Design the shaft that lifts the loader's carriage. Positions are along its axis from the column's middle, with the gearbox side positive. Two chain sprockets, bore 55 with a 16 mm key, have their teeth at -50 and +50 and their hubs outward. Each sprocket's keyway lies under a roller seat, so it stays in line with the teeth when the sprocket is turned over. They must run in phase. Each chain pulls 6.7 kN.

A flange bearing of 40 mm bore sits outside the column from -190 to -238; its inner ring starts at -193, and the housing clears a 55 mm shaft up to there. Another, of 55 mm bore, stands inside it, between +120 and +178. A worm gearbox with a hollow shaft, bore 45 and a 14 mm key, reaches from +239 to +399. Its bore has a 2.5 mm chamfer at each mouth. It hangs on this shaft and must be held on axially. It delivers 710 N m at 18 rpm, with stops and starts all day. We build 60 loaders a year, one shaft in each.

The bores fix three steps of 40, 55 and 45 mm; what remains is strength and how things stay put. With the bearings' middles about 363 mm apart, the chains bend the shaft with about 0.9 kN m at a sprocket. That is 55 MPa on 55 mm, and it reverses with every turn. The 710 N m twists the 45 mm end with 40 MPa. Keyways and shoulders raise both locally, so I take quenched and tempered 42CrMo4 and put a 2 mm fillet at each shoulder.

The shaft is 635 mm long, from bright bar with turned seats. All three keyways are milled in one line, which sets the sprockets in phase. The gearbox keyway is 125 mm long, to spread the torque.

The shoulder at +239 stops the gearbox. The shaft ends 2 mm short of the gearbox's hollow shaft, so a washer and an M12 screw in the tapped end pull the gearbox tight.

The part in CadQuery (millimetres):

```python
"""Drive shaft."""

import math
import cadquery as cq

PY = (0, 1, 0)
PZ = (0, 0, 1)
SIDES = (-1, 1)
PITCH = {5: 0.8, 6: 1, 8: 1.25, 10: 1.5, 12: 1.75, 16: 2, 20: 2.5}
COL_HALF = 190
CHAIN_Y = 50
DRIVE_D = 55
DRIVE_END = 40
DRIVE_STUB = 45
SLIP = 0.02
SHAFT_FILLET = 2
SPROCKET_KEY, GEARBOX_KEY = (16, 10, 6, 50), (14, 9, 5.5, 125)  # DIN 6885: width, height, depth in the shaft, length
END_THREAD = (12, 26)  # in the shaft's end, to draw the gearbox against the shoulder
FLANGE_40 = (40, [(50.75 * i, 50.75 * j) for i in SIDES for j in SIDES], 12, 13, 94, 36, 53, 48)
SERVO_130 = (130, 215, 12, 110, 145, 8, 22, 55)
WORM_130 = (130, 146, 147, 187, 162, 14, 45, 65, (12, 21), [(107.5 * math.cos(math.radians(a)), 107.5 * math.sin(math.radians(a))) for a in range(0, 360, 45)], SERVO_130)
GEARBOX_GAP = 48
GEARBOX_Y = -COL_HALF - GEARBOX_GAP - WORM_130[4] / 2


def blind_thread(body, d, depth):
    """Tapped hole in the top face, drilled three pitches deeper."""
    return (
        body.faces(">Z").workplane().hole(d, depth)
        .faces(">Z").workplane().hole(d - PITCH[d], depth + 3 * PITCH[d])
    )


def keyway(key, z, top):
    """A round-ended keyway along z, to cut into a shaft, whose surface lies at y = top."""
    floor = cq.Plane(origin=(0, top - key[2], z), xDir=PZ, normal=PY)
    return cq.Workplane(floor).slot2D(key[3], key[0]).extrude(key[2] + 1)


def stepped_shaft(steps, start):
    """Three steps of (diameter, end), the middle one the thickest, with lead-in chamfers and a fillet at each shoulder."""
    (r1, z1), (r2, z2), (r3, z3) = (((d - SLIP) / 2, z) for d, z in steps)
    return (
        cq.Workplane("XZ")
        .moveTo(0, start)
        .lineTo(r1 - 1, start)
        .lineTo(r1, start + 1)
        .lineTo(r1, z1 - SHAFT_FILLET)
        .tangentArcPoint((r1 + SHAFT_FILLET, z1), relative=False)
        .lineTo(r2 - 1, z1)
        .lineTo(r2, z1 + 1)
        .lineTo(r2, z2 - 1)
        .lineTo(r2 - 1, z2)
        .lineTo(r3 + SHAFT_FILLET, z2)
        .tangentArcPoint((r3, z2 + SHAFT_FILLET), relative=False)
        .lineTo(r3, z3 - 1)
        .lineTo(r3 - 1, z3)
        .lineTo(0, z3)
        .close()
        .revolve(360, (0, 0, 0), (0, 1, 0))
    )


HUB_END = WORM_130[4] / 2 - 1 - GEARBOX_Y
DRIVE_SHAFT = [(DRIVE_END, -COL_HALF - 1), (DRIVE_D, COL_HALF + GEARBOX_GAP + 1), (DRIVE_STUB, HUB_END - 2)], -COL_HALF - FLANGE_40[7]
DRIVE_KEYS = [(SPROCKET_KEY, s * (CHAIN_Y + 7), DRIVE_D / 2) for s in SIDES] + [(GEARBOX_KEY, -GEARBOX_Y - 2, DRIVE_STUB / 2)]

shaft = stepped_shaft(*DRIVE_SHAFT)
shaft = blind_thread(shaft, *END_THREAD)
for key, z, top in DRIVE_KEYS:
    shaft = shaft.cut(keyway(key, z, top))

result = shaft
```
